- Throws an 18 W UV-C lamp's light down onto the floor and keeps it off a nylon hood, which UV-C destroys.
- Datum: middle of a tray's floor, upper face; y along the lamp. The tray is 87 × 254 mm inside, its bends have an inner radius of 3 mm, and its floor is open over 66 × 213 mm.
- Lamp axis at z = 17; twin tubes 38.5 mm wide, from y = −113 to the base, which is 44 mm wide and 24 mm high and fills y = 76 to 104.
- Holder: 52 × 20 × 28 mm, from y = 104, top at z = 31; M3 at x = ±20, y = 114. Its lead leaves upward between them.
- Lamp clip: top at z = 31, M3 at x = 0, y = −70.
- Hood posts end at z = 32, with M3 at x = ±24, y = −90 and 66.
- Two hood bosses reach in to x = −35 at y = ±116.
- Warm air must get out upward. Foil tape is available for small gaps.
- 20 a year.

An open channel would let light out past its ends onto the nylon, so this is a box, open only below. Bare 1050-H14 reflects UV-C well and folds easily. It is 1 mm thick, cut by laser and bent.

The box is 68 × 252 mm. It clears the tray's ends and the hood's bosses by 1 mm, and leaves the tubes' tips 12 mm, to draw the lamp out of its holder. The roof rests on holder and clip at z = 31. The sides reach to 0.5 mm over the floor, and the ends to 1.5 mm.

Each end laps over the edges of both sides, so no straight gap faces the lamp. The bends still need 2.5 mm corner reliefs, which the tape shuts.

Four slots of 40 × 2 mm let the warm air rise. They lie above the lamp's base, which reaches 2 mm past their ends on either side and so shades them from the tubes. Slots of 52 mm would have 30% more area, but their ends would stand 4 mm past the base on either side, and let direct UV-C through onto the nylon. A little reflected light will still get out, so look at the hood above them for chalking at each change of lamp.

The part in CadQuery (millimetres):

```python
"""Reflector. A box of bright sheet that carries lamp holder and clip. But for its vents it opens only toward the tray's floor, to keep the UV-C off the nylon hood. z counts from the ground, 39 below the brief's datum."""

import cadquery as cq

CLEAR = {2.5: 2.9, 3: 3.4, 4: 4.5, 5: 5.5, 12: 12.3, 22: 22.3}
LEAD_WAY = 10
NOSE_Z = 36
NOSE_T = 3
LAMP_Z = 56
LAMP_FROM = 104
HOLDER = (52, 20, 28)
CLIP_Y = -70
REFLECTOR_T, REFLECTOR_W, REFLECTOR_L = 1, 68, 252
REFLECTOR_SIDE_GAP, REFLECTOR_END_GAP = 0.5, 1.5  # over the tray's floor; the ends hang over its bends
REFLECTOR_SEAM = 0.2
REFLECTOR_RELIEF = 2.5
REFLECTOR_VENT, REFLECTOR_VENT_PITCH, REFLECTOR_VENTS, REFLECTOR_VENT_Y = (40, 2), 4, 4, 96  # in the shadow of the lamp's base, which is 44 wide
REFLECTOR_Z = LAMP_Z + HOLDER[2] / 2
REFLECTOR_SCREWS = [(x, y) for x in (-24, 24) for y in (-90, 66)]
HOLDER_SCREWS = 40
SIDES = (-1, 1)


def channel(width, height, length, t):
    """A U of sheet t thick, width by height outside, that runs along y and hangs from z = 0; the bends' inner radius is t."""
    inside = (
        cq.Workplane("XY")
        .box(width - 2 * t, length, height - t, centered=(True, True, False))
        .edges(">Z and |Y")
        .fillet(t)
    )
    return (
        cq.Workplane("XY")
        .box(width, length, height, centered=(True, True, False))
        .edges(">Z and |Y")
        .fillet(2 * t)
        .cut(inside)
        .translate((0, 0, -height))
    )


HOLDER_Y = LAMP_FROM + HOLDER[1] / 2
HOLDER_FIXINGS = [(s * HOLDER_SCREWS / 2, HOLDER_Y) for s in SIDES] + [(0, CLIP_Y)]
REFLECTOR_TOP_Z = REFLECTOR_Z + REFLECTOR_T

t, depth = REFLECTOR_T, REFLECTOR_TOP_Z - NOSE_Z - NOSE_T

sides = channel(REFLECTOR_W, depth - REFLECTOR_SIDE_GAP, REFLECTOR_L - 2 * (t + REFLECTOR_SEAM), t).translate((0, 0, REFLECTOR_TOP_Z))
ends = (
    channel(REFLECTOR_L, depth - REFLECTOR_END_GAP, REFLECTOR_W - 2 * REFLECTOR_RELIEF, t)
    .rotate((0, 0, 0), (0, 0, 1), 90)
    .translate((0, 0, REFLECTOR_TOP_Z))
)

# corner reliefs
reliefs = (
    cq.Workplane("XY", origin=(0, 0, REFLECTOR_TOP_Z))
    .pushPoints([(0, s * REFLECTOR_L / 2) for s in SIDES])
    .box(REFLECTOR_W, 2 * REFLECTOR_RELIEF, 2 * REFLECTOR_RELIEF)
)

# each end laps over the edges of both sides
laps = (
    cq.Workplane("XY", origin=(0, 0, REFLECTOR_TOP_Z - REFLECTOR_RELIEF))
    .pushPoints([(0, s * (REFLECTOR_L - t) / 2) for s in SIDES])
    .rect(REFLECTOR_W, t)
    .extrude(-(depth - REFLECTOR_END_GAP - REFLECTOR_RELIEF))
)

holes = (
    cq.Workplane("XY", origin=(0, 0, REFLECTOR_Z))
    .pushPoints(REFLECTOR_SCREWS + HOLDER_FIXINGS)
    .circle(CLEAR[3] / 2)
    .extrude(t)
)
lead_hole = cq.Workplane("XY", origin=(0, HOLDER_Y, REFLECTOR_Z)).circle(LEAD_WAY / 2).extrude(t)

# warm air rises into the hood
vents = (
    cq.Workplane("XY", origin=(0, REFLECTOR_VENT_Y, REFLECTOR_Z))
    .rarray(1, REFLECTOR_VENT_PITCH, 1, REFLECTOR_VENTS)
    .slot2D(*REFLECTOR_VENT)
    .extrude(t)
)

result = sides.cut(reliefs).union(ends).union(laps).cut(holes).cut(lead_hole).cut(vents)
```
